A boat's water-jet impeller is driven by this shaft at 7,500 rpm, with 1.4 N m at peak and 200 N of thrust towards the motor. Call the duct's front face z = 0, with aft positive. A coupling of 8 mm bore, with a set screw, takes the front end near z = -32. Two 608 bearings of 8 mm bore lie from -19 to -5, held on by an 8 mm circlip. Two rubber lips run on 12 mm diameter at 6.5 and 11.5. The impeller, of 8 mm bore and 25 mm long, starts at 203; a 3 mm cross pin at 205 drives it and an M8 nut holds it. A 6 mm plain bush, from 242 to 254, steadies the tail in fresh water. The shaft must draw out astern through seals and bearings. We need 400 a year.

To leave astern, the shaft may only grow from the front as far as the impeller: 8, 10, 12, then 12.7 mm. The last is the bar's own size, so the long middle needs no turning. The material is 316, for constant wetting.

A shoulder at z = -5 passes the thrust to the bearings. From there a cone of 18° rises from 10 to 12 mm and opens the seal lips without cutting them. Their land is ground and hard chromed, because bare 316 would wear under rubber at 4.7 m/s.

Behind the impeller come the M8 thread and a 5.82 mm journal. A flat 0.5 mm deep takes the coupling's screw.

The weakest section that carries torque is at the pin's hole: 1,400 / (π × 8³ / 16 − 3 × 8² / 6) = 20 MPa. Between bearings and bush the shaft's first whirl, with its impeller, is by estimate above 250 Hz, against 125 Hz running.

The model, in build123d:

```python
"""Pump shaft."""

import math
from build123d import *

IMPELLER_AT = 203
PIN_D = 3
PIN_AT = 2
BUSH_BORE = 6
JOURNAL_D = BUSH_BORE - .18  # pressing the bush in takes half of this play
SHAFT_D, SHAFT_BAR, SHAFT_FRONT, SHAFT_FLAT, FLAT_DEPTH = 8, 12.7, -37, 10, .5
LAND_D, LAND_END = 12, 17  # the seals' land is hard chromed, and its shoulder bears on the bearings: with its one clip off, the shaft draws out astern
BEARING_W = 7
BEARING_SEAT = -5
SHOULDER_D, LAND_START = 10, BEARING_SEAT + 3  # between them a cone of 18 degrees leads the lips on to the land (ISO 6194-1: from 10 at most, 30 degrees at most)
JOURNAL_AT = 239
SHAFT_END = 253
SHAFT_OUT = [(SHAFT_D, SHAFT_FRONT, .7), (SHAFT_D, BEARING_SEAT), (SHOULDER_D, BEARING_SEAT), (LAND_D, LAND_START), (LAND_D, LAND_END), (SHAFT_BAR, LAND_END + 2), (SHAFT_BAR, IMPELLER_AT), (SHAFT_D - .03, IMPELLER_AT),
             (SHAFT_D - .03, JOURNAL_AT - 1), (JOURNAL_D, JOURNAL_AT), (JOURNAL_D, SHAFT_END, .5)]
BEARING_FRONT = BEARING_SEAT - 2 * BEARING_W
CLIP_GROOVE_D = 7.6
CLIP_GROOVE_W = .9
AFT = Rot(0, 90, 0)


def chamfered(contour):
    """A turned contour's corners (diameter, z), with its chamfers drawn; it begins and ends on a face."""
    way = 1 if contour[-1][1] > contour[0][1] else -1
    out = []
    for k, (d, z, *size) in enumerate(contour):
        if not size:
            out.append((d, z))
            continue
        before, after = contour[k - 1] if k else None, contour[k + 1] if k + 1 < len(contour) else None
        for near, along in ((before, -way), (after, way)):
            out.append((d, z + along * size[0]) if near and near[1] != z else (d + math.copysign(2 * size[0], near[0] - d), z) if near else (None, z))
    return out


def contours(outside, inside=None):
    """The outside and the inside of a turned piece, both from its lower end up."""
    def drawn(contour, side):
        points = chamfered(contour)
        ends = [(0, contour[0]), (-1, contour[-1])]
        for k, corner in ends:
            if points[k][0] is None:
                points[k] = (corner[0] + side * 2 * corner[2], corner[1])
        return points

    return drawn(outside, -1), drawn(inside, 1) if inside else [(0, outside[0][1]), (0, outside[-1][1])]


def turned(outside, inside=None):
    outer, inner = contours(outside, inside)
    with BuildPart() as body:
        with BuildSketch(Plane.XZ):
            Polygon(*[(d / 2, z) for d, z in outer + inner[::-1]], align=None)
        revolve(axis=Axis.Z)
    return body.part


def collar(inner, outer, z0, z1):
    return turned([(outer, z0), (outer, z1)], [(inner, z0), (inner, z1)])


CLIP_GROOVES = (BEARING_FRONT - CLIP_GROOVE_W, BEARING_SEAT - CLIP_GROOVE_W)  # where each begins: the clip's, and the grinding relief at the shoulder

with BuildPart() as shaft:
    add(turned(SHAFT_OUT))  # M8 from the impeller's aft end, z = 228, to the journal
    add([collar(CLIP_GROOVE_D, SHAFT_BAR, z, z + CLIP_GROOVE_W) for z in CLIP_GROOVES], mode=Mode.SUBTRACT)
    with Locations((FLAT_DEPTH - SHAFT_D / 2, 0, SHAFT_FRONT)):
        Box(SHAFT_D, SHAFT_D, SHAFT_FLAT, align=(Align.MAX, Align.CENTER, Align.MIN), mode=Mode.SUBTRACT)
    with Locations(Pos(0, 0, IMPELLER_AT + PIN_AT) * AFT):
        Hole(PIN_D / 2, SHAFT_D)

result = shaft.part
```
